On a test rover that drives among stones, the two bevelled front corners of the painted sheet-metal nose need a rub plate that can be replaced when it is scarred. Each bevel is a flat, upright face with two M3 clinch nuts one above the other, 52 mm apart; from the lower nut the face reaches 12 mm down and 85 mm up, and its folds begin at least 11 mm to either side. The worst knock is the rover's full push of 320 N, and four plates are needed a year.

A scarred plate should cost little to replace, so this is a flat laser-cut piece of 2 mm 5052 with two 3.4 mm holes. It backs onto the nose wall over its whole area, so a 320 N knock passes straight into the wall and does not bend the plate.

At 18 mm wide it stays about 2 mm clear of the nearer fold and lies flat. It is 68 mm long, which leaves 8 mm beyond each screw. The corners are rounded at 5 mm so that they do not catch on stones or hands.

The part in build123d (millimetres):

```python
"""Corner plate. Its y is the height over the ground, with the lower nut at x = 0, y = 130; its back lies on the nose at z = 0."""

from build123d import *

Z = Vector(0, 0, 1)
BELOW = (Align.CENTER, Align.CENTER, Align.MAX)
CLEAR = {2: 2.4, 2.5: 2.7, 3: 3.4, 4: 4.5, 5: 5.5, 6: 6.6}
SHEET = 2
CORNER_W, CORNER_LOW, CORNER_HIGH = 18, 122, 190
CORNER_SCREWS = (CORNER_LOW + 8, CORNER_HIGH - 8)


def place(at, z=Z, x=None):
    return Plane(origin=at, z_dir=z, x_dir=x).location


def outline(points, plane=Plane.XY):
    """A polygon; a third number rounds its corner, or chamfers it if negative."""
    if sum(a[0] * b[1] - b[0] * a[1] for a, b in zip(points, points[1:] + points[:1])) < 0:
        points = points[::-1]
    with BuildSketch(plane) as sketch:
        Polygon(*[p[:2] for p in points], align=None)
        for u, v, size in (p for p in points if len(p) == 3):
            corner = sketch.vertices().sort_by_distance((u, v, 0))[0]
            fillet(corner, size) if size > 0 else chamfer(corner, -size)
    return sketch.sketch


def panel(u0, u1, v0, v1, r, plane=Plane.XY):
    return outline([(u0, v0, r), (u1, v0, r), (u1, v1, r), (u0, v1, r)], plane)


def drill(points, out, d, depth):
    """Holes that open toward out."""
    with Locations(*[place(p, out) for p in points]):
        Cylinder(d / 2, depth, align=BELOW, mode=Mode.SUBTRACT)


with BuildPart() as part:
    extrude(panel(-CORNER_W / 2, CORNER_W / 2, CORNER_LOW, CORNER_HIGH, 5), SHEET)
    drill([(0, z) for z in CORNER_SCREWS], -Z, CLEAR[3], SHEET)

result = part.part
```
